This is the last turning piece of a welding robot: it carries the torch's clamp on the output of the wrist's reducer. Distances run from the reducer's output face toward the torch.

- Reducer output: 62 mm across, with six M3 threads on a 52 mm circle. It may be fitted at any angle. The reducer's fixed case ends 3 mm behind the output face.
- Torch clamp: seats at 9 mm, with a 42 mm spigot 3 mm long. Six M4 screws on a 56 mm circle enter from the torch side. A 4 mm dowel on the same circle, midway between two screws, must stay in this part when the torch comes off.
- The torch's cable passes through; keep at least 30 mm open.
- Load: 6 kg, with 10 N m of bending and 10 N m of twist. The clamp stays on when a torch is changed, but comes off for service.
- 300 a year.

Two screw circles only 4 mm apart in diameter have to share 9 mm of thickness. I turn the M3 set 15° from the M4 set instead of the even 30°: the dowel stands at that midpoint, and an M3 screw there would run into it. About 2 mm of metal then remains between each M3 counterbore and its neighbours.

The M4 threads must stand being used again at each service, so I choose 42CrMo4 over aluminium and tap them right through. The flange is turned from tube, 70 mm outside and 32 mm inside, and blackened.

A rim 1.5 mm high fits over the 62 mm output and centres the flange, still 1.5 mm clear of the fixed case. On the other face a 42 mm recess, 4 mm deep, takes the clamp's spigot. The M3 heads sink 3.5 mm, below that face. At 3 kN each, six of them hold about 70 N m by friction, against 10. The dowel's hole is 3.98 mm, a press fit.

The model, in build123d:

```python
"""Tool flange. z = 0 is the face that the torch clamp seats on, and z rises toward the reducer, whose output face lies at z = 9. The negative heights among the constants run from the wrist's centre."""

import math
from typing import NamedTuple
from build123d import *

ADD, CUT = Mode.ADD, Mode.SUBTRACT
WAYS = {"+X": (1, 0, 0), "-X": (-1, 0, 0), "+Y": (0, 1, 0), "-Y": (0, -1, 0), "+Z": (0, 0, 1), "-Z": (0, 0, -1)}


def facing(way, x=0, y=0, z=0):
    """A plane at x, y, z that looks along way. On upright planes its own y points up."""
    return Plane((x, y, z), WAYS[{"+X": "+Y", "-X": "-Y", "+Y": "-X"}.get(way, "+X")], WAYS[way])


def polar(radius, angle):
    return radius * math.cos(math.radians(angle)), radius * math.sin(math.radians(angle))


def ring(pcd, count, first=0):
    return [polar(pcd / 2, first + 360 * k / count) for k in range(count)]


PITCH = {3: 0.5, 4: 0.7, 5: 0.8, 6: 1, 8: 1.25, 10: 1.5, 12: 1.75}
CLEARANCE = {3: 3.4, 4: 4.5, 5: 5.5, 6: 6.6, 8: 9, 10: 11}
COUNTERBORE = {3: 6.5, 4: 8, 5: 10, 6: 11, 8: 15, 10: 18}


class Bolts(NamedTuple):
    """A set of cap screws. face is the joint face and looks toward the heads; grip is what they clamp; washer is (diameter, thickness, bore)."""

    face: Plane
    points: list
    m: int
    length: int
    grip: float
    washer: tuple = (0, 0, 0)

    @property
    def head(self):
        return self.grip + self.washer[1]

    @property
    def counterbore(self):
        return max(COUNTERBORE[self.m], self.washer[0] + 0.5)

    @property
    def thread(self):
        return self.length - self.head + math.ceil(1.5 * PITCH[self.m] + 0.5)

    @property
    def drilled(self):
        return self.thread + math.ceil(3 * PITCH[self.m])

    @property
    def core(self):
        return round(self.m - PITCH[self.m] + 0.01, 1)

    def on(self, face):
        return self._replace(face=face)


class Seat(NamedTuple):
    """A machined round that is sunk depth into face."""

    face: Plane
    d: float
    depth: float

    @property
    def step(self):
        """The step at its mouth for an O-ring, which the flange squeezes by a fifth."""
        return Seat(self.face, self.d + 2 * ORING_ROOM, 0.8 * ORING_CORD)


class Reducer(NamedTuple):
    """A reducer with its own output bearing and lip seal. Its flange seats on z = 0 and its output looks up."""

    od: int
    flange: int
    pilot: int
    depth: int
    nose: int
    nose_z: int
    output: int
    output_z: int
    input: int
    bore: int


LEAD_IN = 0.5
PRESS = 0.02
ORING_CORD, ORING_ROOM = 1.5, 2  # the cord, and the width of its step
J6_GEARING = Reducer(90, 4, 70, 17, 72, 8, 62, 11, 38, 32)  # flat hollow strain wave, size 20
WRIST_UNDER = -107
FLANGE_FACE = -141
SPIGOT_D = 90
SPIGOT_END = -111
J6_SEAT = -121
FLANGE_D, FLANGE_PILOT, FLANGE_REGISTER = 70, (42, 4), 1.5
DOWEL_D = 4
HOUSING_RECESS = Seat(facing("+Z", z=WRIST_UNDER), SPIGOT_D, WRIST_UNDER - SPIGOT_END + 0.5)
J6_PILOT = Seat(facing("-Z", z=J6_SEAT), J6_GEARING.pilot, WRIST_UNDER - HOUSING_RECESS.depth - J6_SEAT)
J6_OUTPUT_BOLTS = Bolts(J6_PILOT.face.offset(J6_GEARING.output_z), ring(52, 6, 15), 3, 10, 5.5)
TOOL_PCD, TOOL_DOWEL_ANGLE = 56, 120  # tool flange: six M4 on 56, a 4 mm dowel, a 42 H7 pilot
TOOL_BOLTS = Bolts(facing("-Z", z=FLANGE_FACE), ring(TOOL_PCD, 6, 30), 4, 10, 3.5)
TOOL_DOWEL = polar(TOOL_PCD / 2, TOOL_DOWEL_ANGLE)


def outline(points, corner=0):
    turning = sum(a[0] * b[1] - a[1] * b[0] for a, b in zip(points, [*points[1:], points[0]]))
    with BuildSketch() as sketch:
        Polygon(*(points if turning > 0 else points[::-1]), align=None)
        if corner:
            fillet(sketch.vertices(), corner)
    return sketch.sketch


def turned(profile, plane=Plane.XY, mode=ADD):
    """Revolves a profile of (diameter, height) about the normal of a plane."""
    section = Plane(plane.origin, plane.x_dir, -plane.y_dir) * outline([(d / 2, z) for d, z in profile])
    revolve(section, Axis(plane.origin, plane.z_dir), mode=mode)


def holes(plane, points, d, depth):
    with Locations(plane):
        with Locations(*points):
            Cylinder(d / 2, depth, align=(Align.CENTER, Align.CENTER, Align.MAX), mode=CUT)


def tapped(bolts, through=0):
    """The threaded holes of a set of screws, with the tapping drill's run-on."""
    holes(bolts.face, bolts.points, bolts.m, through or bolts.thread)
    if not through:
        holes(bolts.face, bolts.points, bolts.core, bolts.drilled)


def cleared(bolts, sunk=0):
    """The clearance holes of a set of screws, and counterbores that rise sunk above the heads' seats."""
    holes(bolts.face.offset(bolts.grip), bolts.points, CLEARANCE[bolts.m], bolts.grip)
    if sunk:
        holes(bolts.face.offset(bolts.grip + sunk), bolts.points, bolts.counterbore, sunk)


def bored(seat, lead_in=LEAD_IN):
    mouth = [(seat.d + 2 * lead_in, 0), (seat.d, -lead_in)] if lead_in else [(seat.d, 0)]
    turned([(0, 0), *mouth, (seat.d, -seat.depth), (0, -seat.depth)], seat.face, CUT)


C = LEAD_IN
FLANGE_THICK = J6_OUTPUT_BOLTS.face.origin.Z - FLANGE_FACE
FLANGE_TOP = FLANGE_THICK + FLANGE_REGISTER
FLANGE_PROFILE = [(FLANGE_D - 2 * C, 0), (FLANGE_D, C), (FLANGE_D, FLANGE_TOP - C), (FLANGE_D - 2 * C, FLANGE_TOP)]
FLANGE_SCREWS = J6_OUTPUT_BOLTS.on(facing("-Z", z=FLANGE_THICK))


def hollow(profile, bore):
    """Closes an outer profile along a bore."""
    return [(bore, profile[0][1]), *profile, (bore, profile[-1][1])]


with BuildPart() as flange:
    turned(hollow(FLANGE_PROFILE, J6_GEARING.bore))
    bored(Seat(facing("-Z"), *FLANGE_PILOT))
    bored(Seat(facing("+Z", z=FLANGE_TOP), J6_GEARING.output, FLANGE_REGISTER))
    cleared(FLANGE_SCREWS, sunk=FLANGE_THICK - FLANGE_SCREWS.grip)
    tapped(TOOL_BOLTS.on(facing("-Z")), through=FLANGE_THICK)
    holes(facing("-Z"), [TOOL_DOWEL], DOWEL_D - PRESS, FLANGE_THICK)

result = flange.part
```
